- Turns a wheel's knuckle by the tie rod, and closes the lower kingpin from below.
- Datum: the kingpin's axis at the knuckle's flat lower face; x outward, y toward the vehicle's end.
- The knuckle has six M20 threads on a 170 circle, the first on the x axis, and two hardened 40 mm dowels at x = 115, y = ±145, standing 45 proud.
- Tie rod bearing: spherical, outer ring 105 x 40, centred at x = -90, y = -390, 25 mm below the face. A fork with a 64 mm slot swings round it.
- The kingpin is greased through its axis by an M16 nipple.
- Loads: with one wheel jammed at full lock, the tie rod pushes or pulls with 345 kN, 37° off x, on a lever of 365 mm; the kingpin presses down with up to 370 kN on a ring of 100 to 120 mm.
- 80 a year; mud and salt water.

Everything lies in one plane, so a flat plate will do: 50 mm S690QL, plasma cut, with the bolt, nipple and clamp holes drilled, and eye and dowel holes milled in one set-up. It leaves 7 mm to each side in the fork's slot.

The dowels take the torque. With one wheel jammed, the one nearer the eye takes 690 kN on 40 x 42 mm: 410 MPa, at which S355 would yield. Worse, only 25 mm of plate lies between this hole and the front edge. When the tie rod pulls, 655 kN along x shears it on 2 x 25 x 42 mm: 310 MPa, where S355 breaks at about 270. There the hole could tear out, so the plate is of S690QL, which yields at 690 MPa, and in shear at 400: the hole holds, and stays round. One hole is round; the other is a slot 0.5 mm longer toward it, so their distance may stray while both still bear along x. The six bolts hold the kingpin's 370 kN, 62 kN each.

The plate tapers from the knuckle to the eye, where 27 mm of metal remains round the bearing. The ring is pressed in from the knuckle's side against a 5 mm lip. Four 8 mm holes clamp the plate for boring. Two of them lie on the bolt circle, where the knuckle's face shuts them off from the grease.

The model, in FreeCAD:

```python
"""Steering arm. The knuckle's lower face is z = 0, and z runs downward from it."""

import math
import FreeCAD as App
import Part
from FreeCAD import Vector


def sin(degrees):
    return math.sin(math.radians(degrees))


def cos(degrees):
    return math.cos(math.radians(degrees))


SKIN = 5
SLAB = 30
CLEAR = {3: 3.4, 6: 6.6, 8: 9, 10: 11, 12: 13.5, 14: 15.5, 16: 17.5, 20: 22, 24: 26}
NIPPLE = 16
LEAD_IN = 1
TOOLING_HOLE = 8
BORE_FIT = 0.06
SLIDE_FIT = 0.03  # a shaft under the ring or eye that slides onto it
ARM = 400
ARM_T = 50  # of S690QL; in S355 a dowel could tear out through the front edge
ARM_ANGLE = 13
EYE_R = 80
EYE_D = 105
EYE_LIP = 98
BALL_RING = 40
KNUCKLE_R = 118
KNUCKLE_TIP = 170
CAP_PCD = 170
CAP_BOLTS = 6
DOWEL = 40
DOWEL_AT = (115, 145)
DOWEL_HOLE, DOWEL_SLOT = DOWEL + 2 * SLIDE_FIT, 0.5  # one of an arm's two holes is a slot toward the other: it takes torque, and lets their distance stray


def outline(*corners):
    """A face through corners (u, v), rounded where a corner gives (u, v, radius)."""
    points, runs = [Vector(c[0], c[1], 0) for c in corners], []
    for k, (p, corner) in enumerate(zip(points, corners)):
        if len(corner) < 3:
            runs.append((p,))
            continue
        a, b = (points[k - 1] - p).normalize(), (points[(k + 1) % len(points)] - p).normalize()
        half, r = a.getAngle(b) / 2, corner[2]
        reach = r / math.tan(half)
        runs.append((p + a * reach, p + (a + b).normalize() * (r / math.sin(half) - r), p + b * reach))
    edges = []
    for run, following in zip(runs, runs[1:] + runs[:1]):
        if len(run) == 3:
            edges.append(Part.Arc(*run).toShape())
        if (following[0] - run[-1]).Length > 1e-6:
            edges.append(Part.LineSegment(run[-1], following[0]).toShape())
    return Part.Face(Part.Wire(edges))


def ring(pcd, count):
    return [(pcd / 2 * cos(360 * k / count), pcd / 2 * sin(360 * k / count)) for k in range(count)]


def grid(across, along):
    return [(u * across / 2, v * along / 2) for u in ((-1, 1) if across else (0,)) for v in ((-1, 1) if along else (0,))]


def dowel_holes():
    return [(DOWEL_AT[0], y) for _, y in grid(0, 2 * DOWEL_AT[1])]


def eye_seat(x, y):
    """A spherical bearing's seat and the lip that it is pressed against, up from z = 0."""
    r, lip = (EYE_D - BORE_FIT) / 2, (ARM_T + BALL_RING) / 2
    lead_in = Part.makeCone(r + LEAD_IN, r, LEAD_IN, Vector(x, y, 0))
    seat = Part.makeCylinder(r, lip - LEAD_IN, Vector(x, y, LEAD_IN))
    opening = Part.makeCylinder(EYE_LIP / 2, ARM_T - lip, Vector(x, y, lip))
    return lead_in.fuse([seat, opening])


def dowel_slot(x, y):
    r, half = DOWEL_HOLE / 2, DOWEL_SLOT / 2
    right_low, right_high = Vector(x + r, y - half, 0), Vector(x + r, y + half, 0)
    left_low, left_high = Vector(x - r, y - half, 0), Vector(x - r, y + half, 0)
    wire = Part.Wire([
        Part.LineSegment(right_low, right_high).toShape(),
        Part.Arc(right_high, Vector(x, y + half + r, 0), left_high).toShape(),
        Part.LineSegment(left_high, left_low).toShape(),
        Part.Arc(left_low, Vector(x, y - half - r, 0), right_low).toShape(),
    ])
    return Part.Face(wire).extrude(Vector(0, 0, ARM_T))


SINGLE_EYES = (180 - ARM_ANGLE,)
ARM_FRONT = 160
ARM_ROOT = 195


def on_arm(angle, across=0, along=ARM):
    return across * cos(angle) - along * sin(angle), across * sin(angle) + along * cos(angle)


def arm_tip(angle):
    return [(*on_arm(angle, across, ARM + EYE_R), EYE_R - SKIN) for across in (EYE_R, -EYE_R)]


def arm_clamps(eyes):
    """The two at the kingpin lie between the bolts, where the knuckle's face shuts them off from the grease."""
    return grid(0, CAP_PCD) + [on_arm(angle, 0, along) for angle in eyes for along in (200, 300)]


def bore(diameter, x, y):
    return Part.makeCylinder(diameter / 2, ARM_T, Vector(x, y, 0))


def arm_plate(eyes, *corners):
    hole, slot = dowel_holes()
    piece = outline(*corners).extrude(Vector(0, 0, ARM_T))
    cuts = [bore(NIPPLE, 0, 0)]
    cuts += [bore(TOOLING_HOLE, x, y) for x, y in arm_clamps(eyes)]  # hold it for boring
    cuts += [bore(CLEAR[20], x, y) for x, y in ring(CAP_PCD, CAP_BOLTS)]
    cuts += [eye_seat(*on_arm(angle)) for angle in eyes]
    cuts += [bore(DOWEL_HOLE, *hole), dowel_slot(*slot)]
    piece = piece.cut(cuts)
    rims = [
        e for e in piece.Edges
        if abs(e.CenterOfMass.z) < 1e-4
        and any(math.hypot(e.CenterOfMass.x - x, e.CenterOfMass.y - y) < DOWEL_HOLE / 2 + DOWEL_SLOT for x, y in (hole, slot))
    ]
    return piece.makeChamfer(LEAD_IN, rims)


def make_steering_arm():
    return arm_plate(SINGLE_EYES, (ARM_FRONT, -ARM_ROOT, 100), (ARM_FRONT, ARM_ROOT, 45), (EYE_R, ARM_ROOT, 45), (-KNUCKLE_R, KNUCKLE_TIP / 2, SLAB), *arm_tip(*SINGLE_EYES))


result = make_steering_arm()
Part.show(result)
```
